- Moving plate of a spring-applied holding brake. Springs push it on a lined disc, and a magnet pulls it off.
- Datum: the shaft's axis. Travel is 0.2 mm along it.
- Magnet: ring coil between radii of 38 and 57 mm, with pole faces inside and outside it, out to 73 mm.
- Lining: ring of 88 mm inside and 118 mm outside diameter.
- Six springs of 11 mm on a 65 mm radius, at 0° and every 60°, pushing 148 N each.
- Three fixed 9 mm posts on a 65 mm radius, at 90°, 210° and 330°, guide it and take 16 N m from it.
- A turning hub up to 56 mm across passes through the middle.
- A cable duct, 14.3 mm across here, passes at 68 mm from the axis, at 270°.
- Room: 151 mm bore.
- Dry lining dust; 3,000 a year.

The plate has to carry magnetic flux and lie flat across a 0.2 mm gap. It is laser-cut from S235, ground on both faces and phosphated.

The outside is 146 mm, which covers the outer pole and gives the springs a full seat beyond the lining. The bore is 58 mm and clears the hub. At 6 mm thick, the iron over the coil's inner edge has a section of 2π x 38 x 6 = 1,430 mm² for the flux between the two poles.

Three slots, 9.25 mm wide and open to the rim, slide on the posts. Each post takes 16 / (3 x 0.065) = 82 N. The 0.25 mm of play keeps the plate from jamming and lets it turn by about 0.22° in all. A fourth slot, 16 mm wide, goes round the duct.

The part in CadQuery (millimetres):

```python
"""Brake armature."""

import cadquery as cq

LEAD_WAY_AT = (0, -68)
BRAKE_D = 146
BRAKE_CIRCLE_R = 65
SLEEVE_ANGLES = (90, 210, 330)
SLEEVE_D = 9
GUIDE_PLAY = 0.25
ARMATURE_T = 6
ARMATURE_BORE = 58
LEAD_WAY_W = 16

SLEEVE_SLOT_W = SLEEVE_D + GUIDE_PLAY

# Slots run from each place straight out through the brake's rim.
armature = (
    cq.Workplane("XY")
    .circle(BRAKE_D / 2)
    .circle(ARMATURE_BORE / 2)
    .extrude(ARMATURE_T)
    .polarArray(BRAKE_CIRCLE_R + SLEEVE_SLOT_W, SLEEVE_ANGLES[0], 360, len(SLEEVE_ANGLES))
    .slot2D(3 * SLEEVE_SLOT_W, SLEEVE_SLOT_W)
    .cutBlind(ARMATURE_T)
    .pushPoints([(LEAD_WAY_AT[0], LEAD_WAY_AT[1] - LEAD_WAY_W)])
    .slot2D(3 * LEAD_WAY_W, LEAD_WAY_W, 90)
    .cutBlind(ARMATURE_T)
)

result = armature
```
